At each end of a gantry's rail a block holds the pulley that turns the belt. It is split in the belt's middle plane so the belt can be laid in. Design the half for the side where no shaft comes out.

Datums: belt plane, pulley axis, rail end face (27.5 mm from the axis).

- Bearing 19 mm outside, 5 mm wide, starting 9.5 mm from the belt plane; it carries 290 N.
- Pulley flanges of 26 mm; belt 16 mm wide.
- Two halves face each other, either way up, located by 4 x 20 mm pins.
- One M5 screw with a 10 mm washer goes into the rail's track, 20 mm from the belt plane and 9.5 mm above the axis. A steel sleeve 8 x 45 mm round it takes the 3 kN clamping force.
- The belt's return run goes through the rail's chamber, over a shelf 12.7 mm below the axis. At its sides, from 13.9 to 16.7 mm from the belt plane, the chamber is 7.4 mm high, centred on the axis.
- Some halves carry a motor bracket on the outer end: M5 inserts 30.5 mm out and 11 mm above and below the axis, and a 4 mm dowel 20 mm out on the axis.
- 4,000 a year.

Four thousand a year pays for a mould, and glass-filled nylon is strong enough: behind its lead-in the seat holds 4 mm of the bearing's width, and 290 N on 19 x 4 mm is about 3.8 MPa. The hole pattern is mirrored about the pulley axis, so the same half serves either way up and faces its own twin.

Nylon would creep under 3 kN. The counterbore for the screw head therefore leaves 45.04 mm of nylon beside the 45 mm sleeve: it is squeezed by 0.04 mm and the steel takes the rest.

Each half has one pin hole for a press fit and one for a slip fit, so the pair pulls apart by hand. The bearing seat is a ring on 2 mm ribs, bored after moulding because a drafted core would leave it tapered.

The chamber's round wall has a 14 mm radius, 1 mm clear of the flanges, and leads a pushed belt round the pulley. Cored cells keep the walls thin, with 0.5° draft on most faces. A 5 x 7 mm tongue enters the rail's chamber.

The part in CadQuery (millimetres):

```python
"""Closed half."""

import math
import cadquery as cq

EDGE = 0.5  # edge break and lead-in
DRAFT = 0.5
DOWEL_D = 4
DOWEL_DEPTH = 6
DOWEL_PLAY = 0.02
LEAD_IN = 0.3  # at the mouth of a small reamed hole
TRACK_Y = 20
TRACK_Z = 28
SLOT_DEPTH = 4.5
SLOT_ROOF = 1.3  # the rail's shelf, over a slot in the rail's underside; it carries the belt's return run
SOCKET_Y = 16.7
BEARING_D = 19
BEARING_W = 5
BEARING_Y = 9.5
END_PLAY = 0.1
BLOCK_L, BLOCK_W, BLOCK_H, BLOCK_R = 55, 74, 37, 1.2
AXLE_X, AXLE_Z = BLOCK_L / 2, BLOCK_H / 2
BLOCK_WALL, END_WALL, RIB = 2.5, 4, 2
END_PANEL = (17, 14, 1.5)  # sunk in the end face, across the seam
CHAMBER_Y, SHROUD_R, SHROUD_WALL, CORNER_L, CORNER_DEPTH = 14, 14, 1.7, 18, 13  # the chamber's wall runs close round the flanges
RING_D, RING_H, RECESS_D, RECESS_DEPTH = 23.5, 4, 16, 0.4
SEAT_FLOOR = BEARING_Y + BEARING_W + END_PLAY
WINDOW_Y, WINDOW_Z, WINDOW_RAMP = 9, AXLE_Z - SLOT_DEPTH - SLOT_ROOF, 8  # where the belt leaves; its sill is level with the shelf in the rail
PIN_X = 50
PIN_Z = 13.3
PIN_BOSS = 8
PIN_DEPTH = 10.5
PIN_PRESS, PIN_PLAY, PIN_CORE = 0.03, 0.05, 3.5  # their holes are cored, then reamed
SLEEVE_D = 8
SLEEVE_L = 45
SLEEVE_PLAY = 0.05
SLEEVE_SQUEEZE = 0.04
SLEEVE_Z, SLEEVE_CORE, WAIST_W, LOBE_W = TRACK_Z - AXLE_Z, 7.7, 5.5, 2.6
HEAD_ROOM = 10.4
HEAD_DEPTH = BLOCK_L - SLEEVE_L - SLEEVE_SQUEEZE
CELL_DEPTH, MIDDLE_CELL = 42, 11
BRACKET_Y, BRACKET_Z = 30.5, 11  # the motor bracket's screws
INSERT_D = 6.4
INSERT_HEAD = (8, 1)
INSERT_HOLE = 11
INSERT_TAPER = math.tan(math.radians(2 * DRAFT))
TONGUE_L, TONGUE_W, TONGUE_H, TONGUE_PLAY = 4, 5, 7, 0.25


SEAM = cq.Plane((0, 0, 0), (1, 0, 0), (0, 1, 0))
RAIL_FACE = cq.Plane((0, 0, 0), (0, 1, 0), (-1, 0, 0))
END_FACE = cq.Plane((-BLOCK_L, 0, 0), (0, 1, 0), (-1, 0, 0))
SLEEVE_SPOTS = [(TRACK_Y, -SLEEVE_Z), (TRACK_Y, SLEEVE_Z)]


def rounded(width, height, radius, spots=((0, 0),)):
    return cq.Sketch().push(list(spots)).rect(width, height).reset().vertices().fillet(radius)


def cones(plane, spots, bottom, top, depth):
    """Cones that go down from the plane, with their top radius in it."""
    cone = cq.Solid.makeCone(top, bottom, depth, cq.Vector(0, 0, 0), cq.Vector(0, 0, -1))
    return cq.Workplane(plane).pushPoints(spots).eachpoint(lambda loc: cone.moved(loc), True)


def block_moulding():
    """Both kinds of half are cut from this moulding. The rail meets it at x = 0, its twin at y = 0; the pulley's axis lies at z = 0."""
    inside, solid_end = BLOCK_H - 2 * BLOCK_WALL, BLOCK_L - CELL_DEPTH
    part = (
        cq.Workplane(RAIL_FACE)
        .placeSketch(rounded(BLOCK_W, BLOCK_H, BLOCK_R))
        .extrude(BLOCK_L, taper=DRAFT)
        .cut(cq.Workplane(SEAM).rect(3 * BLOCK_L, 2 * BLOCK_H).extrude(-BLOCK_W))
    )
    # pulley chamber: its round end turns a pushed belt about the pulley, and two ramps lead it to the window
    part = part.cut(
        cq.Workplane(SEAM)
        .moveTo(BLOCK_WALL, WINDOW_Z)
        .lineTo(-EDGE, WINDOW_Z)
        .lineTo(-WINDOW_RAMP, SHROUD_R)
        .lineTo(-AXLE_X, SHROUD_R)
        .threePointArc((-AXLE_X - SHROUD_R, 0), (-AXLE_X, -SHROUD_R))
        .lineTo(-WINDOW_RAMP, -SHROUD_R)
        .lineTo(-EDGE, -WINDOW_Z)
        .lineTo(BLOCK_WALL, -WINDOW_Z)
        .close()
        .extrude(CHAMBER_Y, taper=DRAFT)
    )
    part = part.union(
        cq.Workplane("XY")
        .polyline([(0, WINDOW_Y), (0, CHAMBER_Y), (-BLOCK_WALL - 0.1, CHAMBER_Y), (-BLOCK_WALL, WINDOW_Y)])
        .close()
        .extrude(SHROUD_R, both=True)
    )
    # the room behind that wall, with a boss for a pin in each far corner
    boss_x, boss_z = -PIN_X + PIN_BOSS / 2, PIN_Z - PIN_BOSS / 2
    corner = (
        cq.Sketch()
        .push([(END_WALL - BLOCK_L + CORNER_L / 2, 0)])
        .rect(CORNER_L, inside)
        .reset()
        .push([(-PIN_X - PIN_BOSS / 2, side * (PIN_Z + PIN_BOSS / 2)) for side in (-1, 1)])
        .rect(2 * PIN_BOSS, 2 * PIN_BOSS, mode="s")
        .reset()
        .vertices(cq.selectors.BoxSelector((boss_x - 1, -boss_z - 1, -1), (boss_x + 1, boss_z + 1, 1)))
        .fillet(PIN_BOSS / 2)
        .reset()
        .push([(-AXLE_X, 0)])
        .circle(SHROUD_R + SHROUD_WALL, mode="s")
        .reset()
        .vertices(">X")
        .fillet(EDGE)
    )
    part = part.cut(cq.Workplane(SEAM).placeSketch(corner).extrude(CORNER_DEPTH, taper=DRAFT))
    part = (
        part.copyWorkplane(cq.Workplane("XZ"))
        .pushPoints([(-PIN_X, -PIN_Z), (-PIN_X, PIN_Z)])
        .cskHole(PIN_CORE, DOWEL_D + 2 * LEAD_IN, 90, PIN_DEPTH + 1)
    )
    # bearing seat: a ring on ribs
    floor = cq.Plane((-AXLE_X, CHAMBER_Y, 0), (1, 0, 0), (0, -1, 0))
    for middle, size in (((AXLE_X - SHROUD_R - 1.5) / 2, (AXLE_X + SHROUD_R - EDGE, RIB)), (0, (RIB, 2 * SHROUD_R + 1))):
        part = part.union(cq.Workplane(floor).center(middle, 0).rect(*size).extrude(RING_H - 1, taper=DRAFT))
    part = part.union(cq.Workplane(floor).circle(RING_D / 2).extrude(RING_H, taper=2 * DRAFT))
    ring_top = cq.Plane((-AXLE_X, CHAMBER_Y - RING_H, 0), (1, 0, 0), (0, -1, 0))
    seat = SEAT_FLOOR - CHAMBER_Y + RING_H
    part = (
        part.cut(cones(ring_top, [(0, 0)], BEARING_D / 2 - 0.35, BEARING_D / 2 - 0.25, seat))
        .cut(cones(ring_top, [(0, 0)], BEARING_D / 2 - EDGE, BEARING_D / 2 + EDGE, 2 * EDGE))
        .copyWorkplane(cq.Workplane(ring_top))
        .pushPoints([(0, 0)])
        .hole(RECESS_D, seat + RECESS_DEPTH)
    )
    # cored from the rail's side: the two sleeve holes with a waist between them, a lobe on each side of the rib over each, and three cells
    part = part.cut(
        cq.Workplane(RAIL_FACE).pushPoints(SLEEVE_SPOTS).circle(SLEEVE_CORE / 2).extrude(CELL_DEPTH, taper=DRAFT)
    )
    lobe_y, lobe_z = (RIB + LOBE_W) / 2, (inside / 2 + SLEEVE_Z) / 2
    lobe_spots = [(TRACK_Y + i * lobe_y, j * lobe_z) for i in (-1, 1) for j in (-1, 1)]
    lobes = rounded(LOBE_W, inside / 2 - SLEEVE_Z, 0.9, lobe_spots)
    part = part.cut(cq.Workplane(RAIL_FACE).placeSketch(lobes).extrude(CELL_DEPTH, taper=DRAFT))
    inner, outer = TRACK_Y + SLEEVE_D / 2 + RIB, BLOCK_W / 2 - BLOCK_WALL
    part = part.cut(
        cq.Workplane(RAIL_FACE)
        .center(TRACK_Y, 0)
        .rect(WAIST_W, 2 * SLEEVE_Z - RIB)
        .extrude(CELL_DEPTH, taper=DRAFT)
    )
    cell_spots = [((inner + outer) / 2, side * (inside + MIDDLE_CELL + 2 * RIB) / 4) for side in (-1, 1)]
    cells = rounded(outer - inner, (inside - MIDDLE_CELL) / 2 - RIB, 1.5, cell_spots)
    part = part.cut(cq.Workplane(RAIL_FACE).placeSketch(cells).extrude(CELL_DEPTH, taper=DRAFT))
    middle_cell = rounded(outer - inner, MIDDLE_CELL, 1.5, [((inner + outer) / 2, 0)])
    part = part.cut(cq.Workplane(RAIL_FACE).placeSketch(middle_cell).extrude(BLOCK_L - END_WALL, taper=DRAFT))
    # the end face: its panel, and holes for the rail screws, the bracket's inserts and its dowel
    part = part.cut(
        cq.Workplane("YZ", origin=(-BLOCK_L, 0, 0))
        .placeSketch(rounded(*END_PANEL[:2], 1.5))
        .extrude(END_PANEL[2], taper=10)
    )
    bracket_spots = [(BRACKET_Y, -BRACKET_Z), (BRACKET_Y, BRACKET_Z)]
    part = (
        part.cut(cones(END_FACE, SLEEVE_SPOTS, SLEEVE_CORE / 2 - 0.5, SLEEVE_CORE / 2 - 0.3, solid_end))
        .cut(cones(END_FACE, SLEEVE_SPOTS, HEAD_ROOM / 2 - 0.4, HEAD_ROOM / 2 - 0.2, HEAD_DEPTH - EDGE))
        .cut(cones(END_FACE, bracket_spots, INSERT_D / 2 - INSERT_HOLE * INSERT_TAPER, INSERT_D / 2, INSERT_HOLE))
        .copyWorkplane(cq.Workplane(END_FACE))
        .pushPoints(bracket_spots)
        .hole(INSERT_HEAD[0] + 0.1, INSERT_HEAD[1])
        .cut(cones(END_FACE, [(TRACK_Y, 0)], PIN_CORE / 2 - 0.1, PIN_CORE / 2 + 0.1, solid_end))
        .cut(cones(END_FACE, [(TRACK_Y, 0)], DOWEL_D / 2 + LEAD_IN - 1, DOWEL_D / 2 + LEAD_IN, 1))
    )
    # the tongue that enters the rail
    tongue = (
        cq.Workplane("YZ")
        .placeSketch(rounded(TONGUE_W, TONGUE_H, EDGE + 0.2, [(SOCKET_Y - TONGUE_PLAY - TONGUE_W / 2, 0)]))
        .extrude(TONGUE_L, taper=2 * DRAFT)
        .faces(">X")
        .edges()
        .chamfer(0.4)
    )
    return part.union(tongue)


moulding = block_moulding()
part = (
    moulding.copyWorkplane(cq.Workplane("XZ"))
    .pushPoints([(-AXLE_X, 0)])
    .hole(BEARING_D, SEAT_FLOOR)
)
for z, fit in ((PIN_Z, -PIN_PRESS), (-PIN_Z, PIN_PLAY)):
    part = part.copyWorkplane(cq.Workplane("XZ")).pushPoints([(-PIN_X, z)]).hole(DOWEL_D + fit, PIN_DEPTH)
part = (
    part.copyWorkplane(cq.Workplane(END_FACE))
    .pushPoints(SLEEVE_SPOTS)
    .cboreHole(SLEEVE_D + SLEEVE_PLAY, HEAD_ROOM, HEAD_DEPTH, BLOCK_L)
    .copyWorkplane(cq.Workplane(END_FACE))
    .pushPoints([(TRACK_Y, 0)])
    .hole(DOWEL_D + DOWEL_PLAY, DOWEL_DEPTH)
)

result = part
```
